Inside a drone's height radar a flat antenna spins about a horizontal axis at 900 rpm, and this part joins it to the motor. The rotor's flat face, 42 mm across, is the datum; it has two M3 threads 13 mm either side of the axis. The antenna is 72 × 70 × 6 mm and weighs 65 g. It lies along the axis, its plane square to the line of those threads, with its middle 41 mm from the face. Its back has two M3 threads 52 mm apart, 42 mm from the face. A cable plug enters the rotor 12 mm to one side and 9 mm behind the axis. The surrounding cover leaves 44 mm of radius. The space is dry, shocks reach 3 g, and 10,000 a year are needed.

Two flat faces at right angles ask for an angle piece, here a T: a flange on the rotor and a blade along the axis. It is moulded in glass-filled nylon to keep the spinning mass low.

The flange is 68 × 38 mm and 2.5 mm thick, with R16 corners, so it stays within 35 mm of the axis. It has two 3.4 mm screw holes and a 10 mm hole for the plug.

The blade is 66 mm wide, 3.8 mm thick at its root, and reaches 52 mm from the rotor, just past the antenna's screws. Run through the axis, it would hold the antenna's middle 4.6 mm off centre, 65 × 4.6 = 299 g·mm out of balance. That pulls with 0.065 × 0.0046 × 94.2² = 2.7 N, four times the antenna's weight, and would shake the radar 15 times a second. So the blade stands 3.8 mm behind the axis. The antenna's middle is then 0.8 mm in front of it, and 65 × 0.8 = 52 g·mm meets the blade's 14 × 3.8 = 53 g·mm. With the plug's hole counted, about 2 g·mm is left in that direction. Sideways 11 g·mm is left, as the hole and its groove lie 12 mm to one side: a pull of 0.1 N. Antenna and blade pull with 0.5 N each, 15 mm apart along the axis, a couple of only 0.007 N·m. The cable isn't counted: each gram of it, 12 mm to one side and 10 mm behind the axis, pulls with 0.14 N. A shock of 3 g on the antenna, 1.9 N, and its pull of 0.5 N together bend the blade by 0.1 N·m, under 1 MPa.

Standing there, the blade would cover 1.7 mm of the plug's hole. The hole therefore runs on down the blade's back as a groove, so that the plug goes straight in. The groove widens toward the tip to leave the mould, and the blade is still 1.2 mm thick there, well clear of the antenna's screws.

The blade tapers by 0.5° a side for the mould. Its two screw holes lie across the pull and are drilled.

The part in FreeCAD (millimetres):

```python
"""Antenna holder. It spins about z: the rotor's face lies at z = 36, the blade points to -z, and the antenna lies on the blade's +y side."""

import math
import FreeCAD as App
import Part
from FreeCAD import Vector

DRAFT = 1  # degrees, on mouldings and die castings
CLEAR = {2: 2.4, 2.9: 3.3, 3: 3.4, 3.9: 4.4, 4: 4.5, 5: 5.5}  # clearance holes
SIDES = (1, -1)
RADAR_MOTOR = (36, 50, 62)


def tan(degrees):
    return math.tan(math.radians(degrees))


def outline(x0, x1, y0, y1, r, z, inset=0.0):
    """A rounded rectangle at height z, with every side moved in by inset."""
    x0, x1, y0, y1, r = x0 + inset, x1 - inset, y0 + inset, y1 - inset, r - inset
    m = r * (1 - math.sqrt(0.5))
    corners = [
        ((x1 - r, y0), (x1 - m, y0 + m), (x1, y0 + r)),
        ((x1, y1 - r), (x1 - m, y1 - m), (x1 - r, y1)),
        ((x0 + r, y1), (x0 + m, y1 - m), (x0, y1 - r)),
        ((x0, y0 + r), (x0 + m, y0 + m), (x0 + r, y0)),
    ]
    edges = []
    for k, corner in enumerate(corners):
        start, crown, end = [Vector(x, y, z) for x, y in corner]
        edges.append(Part.LineSegment(Vector(*corners[k - 1][2], z), start).toShape())
        edges.append(Part.Arc(start, crown, end).toShape())
    return Part.Wire(edges)


def drafted(x0, x1, y0, y1, r, z0, z1, draft=DRAFT):
    """A prism with its outline at z0, narrowing toward z1 by the draft."""
    inset = abs(z1 - z0) * tan(draft)
    return Part.makeLoft([outline(x0, x1, y0, y1, r, z0), outline(x0, x1, y0, y1, r, z1, inset)], True, True)


ANTENNA_SCREWS, SLIP_RING_SOCKET = [(s * 26, -6) for s in SIDES], (12, -9)
BLADE_Y = -3.8  # the blade's middle, behind the axis: it balances the antenna
DOWN = Vector(0, 0, -1)

face = RADAR_MOTOR[0]
plate = drafted(-34, 34, -19, 19, 16, face, face - 2.5)
blade = drafted(-33, 33, BLADE_Y - 1.9, BLADE_Y + 1.9, 1, face - 1, -16, 0.5)
holder = plate.fuse(blade).removeSplitter()

cuts = [Part.makeCylinder(CLEAR[3] / 2, 3, Vector(0, s * 13, face), DOWN) for s in SIDES]

# runs on as a groove in the blade's back, for the plug
depth = face + 17
cuts.append(Part.makeCone(5, 5 + depth * tan(0.5), depth, Vector(*SLIP_RING_SOCKET, face), DOWN))

for x, z in ANTENNA_SCREWS:
    cuts.append(Part.makeCylinder(CLEAR[3] / 2, 5, Vector(x, BLADE_Y + 2.5, z), Vector(0, -1, 0)))

result = holder.cut(cuts)
Part.show(result)
```
